Magnetic switches have to sit on the flat side of an air cylinder's extruded body and slide along it for setting. The switch is 33 x 15 x 15 mm and has two M3 threads in its base, 20 mm apart and 7 mm deep. Along the middle of the body's side runs a channel 10 mm wide and 1.5 deep; 10.5 mm beside it is a T-slot with a 3.6 mm mouth, a 1.5 mm lip and a floor 4.5 mm down, which takes an M3 nut 2.7 mm thick. Weld spatter comes from the T-slot's side. The piece that joins switch and body is needed 600 times a year, and its clamping screw must be reachable with the switch in place.

A plate 4 mm thick lies between switch and body. Below it a rib, 9.6 mm wide and 1.2 high, runs in the channel and keeps the switch parallel to the body while it slides.

The switch is screwed on from below through two countersunk holes, so the heads lie flush with the rib's underside. An M3 x 10 screw passes 5.2 mm of metal and enters the switch by 4.8 mm.

The clamping screw goes through a tab at one corner, 20.5 mm from the switch's middle and right over the T-slot. It is clear of the switch, so a key reaches it from above. An M3 x 8 ends 0.5 mm above the slot's floor.

On that side a wall, 2.7 mm thick, 18 long and as high as the switch, takes the spatter for the middle of its flank. It stands 0.3 mm clear of the switch. The countersunk screws already fix where the switch sits, so with no gap a switch slightly over its width would jam. Aluminium doesn't disturb the magnet's field. At 600 a year it is milled from a block.

The model, in CadQuery:

```python
"""Switch holder."""

import math
import cadquery as cq

CLEAR = {3: 3.4, 4: 4.5, 5: 5.5, 8: 8.5}
CHANNEL_W = 10
TSLOT_AT = 10.5
SWITCH_L = 33
SWITCH_W = 15
SWITCH_H = 15
SWITCH_SCREWS = (-10, 10)
SINK_D = 6.72
HOLDER_T, HOLDER_WALL, HOLDER_WALL_L, TAB_AT, TAB_R = 4, 3, 18, (-20.5, -TSLOT_AT), 3.5
WALL_ROOM = 0.3  # between switch and wall, taken off the wall's inner face
RIB_W = CHANNEL_W - 0.4
RIB_H = 1.2
HOLDER_OUTLINE = [(SWITCH_L / 2, SWITCH_W / 2, 1), (-SWITCH_L / 2, SWITCH_W / 2, 1), (-SWITCH_L / 2, TAB_AT[1] + TAB_R, 2.2), (TAB_AT[0] - TAB_R, TAB_AT[1] + TAB_R, 3), (TAB_AT[0] - TAB_R, TAB_AT[1] - TAB_R, 3),
                  (-SWITCH_L / 2, TAB_AT[1] - TAB_R, 2), (-HOLDER_WALL_L / 2 - 3, -SWITCH_W / 2 - HOLDER_WALL, 3), (SWITCH_L / 2, -SWITCH_W / 2 - HOLDER_WALL, 1)]


def rounded(corners, height):
    """A plate through (x, y, corner radius)."""
    plate = cq.Workplane("XY").polyline([c[:2] for c in corners]).close().extrude(height)
    for r in sorted({c[2] for c in corners} - {0}):
        places = [c[:2] for c in corners if c[2] == r]
        plate = (
            plate.edges("|Z")
            .filter(lambda e: any(math.dist(p, e.Center().toTuple()[:2]) < 1e-6 for p in places))
            .fillet(r)
        )
    return plate


wall = (
    cq.Workplane("XY", origin=(0, -(SWITCH_W + HOLDER_WALL + WALL_ROOM) / 2, HOLDER_T))
    .rect(HOLDER_WALL_L, HOLDER_WALL - WALL_ROOM)
    .extrude(SWITCH_H)
)
rib = cq.Workplane("XY").rect(SWITCH_L, RIB_W).extrude(-RIB_H)  # runs in the body's channel

holder = (
    rounded(HOLDER_OUTLINE, HOLDER_T)
    .union(wall)
    .union(rib)
    .copyWorkplane(cq.Workplane("XY", origin=(0, 0, HOLDER_T)))
    .pushPoints([TAB_AT])
    .hole(CLEAR[3])
    .copyWorkplane(cq.Workplane(cq.Plane((0, 0, -RIB_H), (1, 0, 0), (0, 0, -1))))
    .pushPoints([(x, 0) for x in SWITCH_SCREWS])
    .cskHole(CLEAR[3], SINK_D, 90)
)

result = holder
```
